On an animatronic leopard the lower jaw drops through 20° inside an opening 86 mm wide, and this is its soft outer form, which is then covered with fur 4 mm thick. It is carried by a steel frame, measured from the hinge pin: two plates and a U-shaped rod, 49 mm wide over all, reaching 159.5 mm ahead and 19 mm below the pin. A row of teeth on a base 66 mm wide and 42 long is glued on top, from 117 to 159 mm ahead. It must not rub on the muzzle, and should hide the frame from the side and from below. There are 20 to make each year.

Width comes first: an opening of 86 mm less 3 mm of air and 4 mm of fur on each side gives foam 72 mm wide at most. At 78 mm it would fill the opening with its fur and rub on the muzzle. The widest half widths in `JAW` are 35.7 mm, because the curve swells by another 0.2 mm between them; that makes the foam just under 72 mm wide. The half width at 160 mm ahead is 33 mm: at 36 mm, it would make the curve behind it swell to 73.5 mm. The chin is 178 mm long, which covers the frame's front with 18 mm to spare, and 48 to 55 mm deep over most of its length, with full, rounded sides.

Polyurethane foam is moulded with the flat top at the parting plane, so the chin drops straight out of a one-piece cavity and needs no seam where people look. The mould's lid carries the core for the pocket.

A pocket in the top takes the frame. It is 54 mm wide with a round front end, 2.5 mm clear of the rod all round to let the frame in, and 19 mm deep, so the frame rests on its floor and its front arms sit level with the top. Some 30 mm of foam stays underneath. Contact cement holds the frame along the floor, where rod and plates touch the foam; it does not bridge the gap at the sides.

The teeth's 66 mm base bridges the pocket and bears on foam at both sides. It also covers the front of the frame from above, but for the last 0.5 mm; the pocket runs on to 162 mm ahead, so a slit of up to 3 mm stays open in front of the base.

The model, in CadQuery:

```python
"""Chin."""

import math
import cadquery as cq

BUSH_FLANGE = 1
END_PLAY = 0.5
BOSS_LENGTH = 30
CHEEK_T = 3
JAW_DEPTH = 19
CHEEK_Y = BOSS_LENGTH / 2 + BUSH_FLANGE + END_PLAY
BOW_ROD = 5
BOW_TO = -135
BOW_R = CHEEK_Y + CHEEK_T + BOW_ROD / 2
JAW = [(0, 33, 48), (-30, 35, 55), (-70, 35.7, 53), (-110, 35.7, 50), (-140, 35.7, 55), (-160, 33, 51), (-173, 24, 36), (-178, 8, 14)]  # x from the hinge, half width, depth; the curve between them stays within a half width of 36


def eased(rows, count):
    """So many rows at even steps, on a smooth spline through the given ones."""
    steps = [math.dist(a, b) ** 0.75 for a, b in zip(rows, rows[1:])]
    rates = [[(v - u) / h for u, v in zip(a, b)] for a, b, h in zip(rows, rows[1:], steps)]
    slopes = [rates[0], *rates]
    for _ in range(30):
        inner = [[(3 * (p * k + q * h) - k * before - h * after) / (2 * (h + k)) for p, q, before, after in zip(a, b, u, v)]
                 for a, b, h, k, u, v in zip(rates, rates[1:], steps, steps[1:], slopes, slopes[2:])]
        slopes = [[(3 * p - q) / 2 for p, q in zip(rates[0], inner[0])], *inner, [(3 * p - q) / 2 for p, q in zip(rates[-1], inner[-1])]]
    out = []
    for i in range(count):
        s, k = i * sum(steps) / (count - 1), 0
        while k < len(steps) - 1 and s > steps[k]:
            s, k = s - steps[k], k + 1
        t, h = s / steps[k], steps[k]
        out.append([(1 + 2 * t) * (1 - t) ** 2 * a + t * (1 - t) ** 2 * h * p + t * t * (3 - 2 * t) * b + t * t * (t - 1) * h * q
                    for a, b, p, q in zip(rows[k], rows[k + 1], slopes[k], slopes[k + 1])])
    return out


def oval(width, fullness=1.0):
    return tuple(width * math.sin(k * math.pi / 6) ** (1 / fullness) for k in range(1, 6))


def half_section(x, w, widths):
    """Flat across the top at y = 0, swelling toward -y by the given widths."""
    step = math.pi / (len(widths) + 1)
    points = [(-d, w * math.cos(k * step)) for k, d in enumerate((0, *widths, 0))]
    ways = [(-d * step / math.sin(step), 0) for d in (widths[0], -widths[-1])]
    return (
        cq.Workplane("YZ", origin=(x, 0, 0))
        .spline(points, tangents=ways, parameters=list(range(len(points))), scale=False)
        .close()
        .val()
    )


def boat(rows, fullness=1.0):
    """A flat-topped body along x from rows of x, half width and depth."""
    sections = [half_section(x, w, oval(depth, fullness)) for x, w, depth in eased(rows, 18)]
    return cq.Workplane(obj=cq.Solid.makeLoft(sections))


def chin_form():
    """The hinge lies along z through the origin; the chin hangs toward -y."""
    r = BOW_R + 5
    pocket = (
        cq.Workplane("XZ", origin=(0, JAW_DEPTH, 0))
        .moveTo(-BOW_TO, r)
        .lineTo(BOW_TO, r)
        .threePointArc((BOW_TO - r, 0), (BOW_TO, -r))
        .lineTo(-BOW_TO, -r)
        .close()
        .extrude(2 * JAW_DEPTH)
    )
    return boat(JAW, 1.5).cut(pocket)


result = chin_form()
```
